1,440 a year are needed of a small guide for a robot's touch bumper. Each bumper segment floats on two pins, 60 mm apart, and each pin slides through one guide.

- Pin: 3.92 mm, with a 5.5 mm head that rests on the guide's rear face. A light spring round the pin, 5.4 outside and 4.6 inside, pushes on the front face, 8 mm ahead of the rear one.
- A segment struck at its end turns 3.7 degrees in the level plane, either way, and must not jam.
- The guide sits between two level plates 6 mm apart. An M3 screw through both passes it 7.7 mm to the side of the pin and 3 mm ahead of the rear face.
- The same piece should serve left and right pins.
- No lubrication.

A round hole would jam. Over 8 mm of depth, a pin turned by 3.7 degrees needs 0.52 mm of sideways room, and a 4.2 mm bore leaves 0.28. So the opening is a level slot, 5.2 wide and 4.2 high. That leaves room for the turn and for the pins' changing distance, with only 0.28 mm of play in height. It is still smaller than the pin's head, and its upper and lower edges hold the spring.

I saw the block from brass bar, 16 × 8 × 6 mm, drill the 3.4 mm screw hole and broach the slot. Free-cutting brass leaves the 0.9 mm walls above and below the slot clean. It is tumbled and nickel-plated, and under so light a spring the steel pin can run dry on the plating.

The slot lies at mid-height, so the block turned over serves the other pin. Its 6 mm height also spaces the two plates.

The part in CadQuery (millimetres):

```python
"""Guide block. The origin is its middle, z points up and the rear face lies at y = +4. The places of pin, screw and block are given from the middle of the bumper segment's face."""

import cadquery as cq

CLEAR = {2: 2.4, 2.5: 2.9, 3: 3.4, 4: 4.5, 5: 5.5}  # clearance holes
CARRIER_GAP = 6
PIN_X = 30
GUIDE_SCREW, GUIDE_Y = 37.7, 16
GUIDE_BLOCK, GUIDE_SLOT = (16, 8, CARRIER_GAP), (5.2, 4.2)  # a level slot: a segment hit at its end rocks with 0.6 to spare
GUIDE_BLOCK_X, GUIDE_BLOCK_Y = 34, 15

slot = (
    cq.Workplane("XZ")
    .center(PIN_X - GUIDE_BLOCK_X, 0)
    .slot2D(*GUIDE_SLOT)
    .extrude(GUIDE_BLOCK[1], both=True)
)

result = (
    cq.Workplane("XY")
    .box(*GUIDE_BLOCK)
    .faces(">Z")
    .workplane(origin=(0, 0, 0))
    .pushPoints([(GUIDE_SCREW - GUIDE_BLOCK_X, GUIDE_Y - GUIDE_BLOCK_Y)])
    .hole(CLEAR[3])
    .cut(slot)
)
```
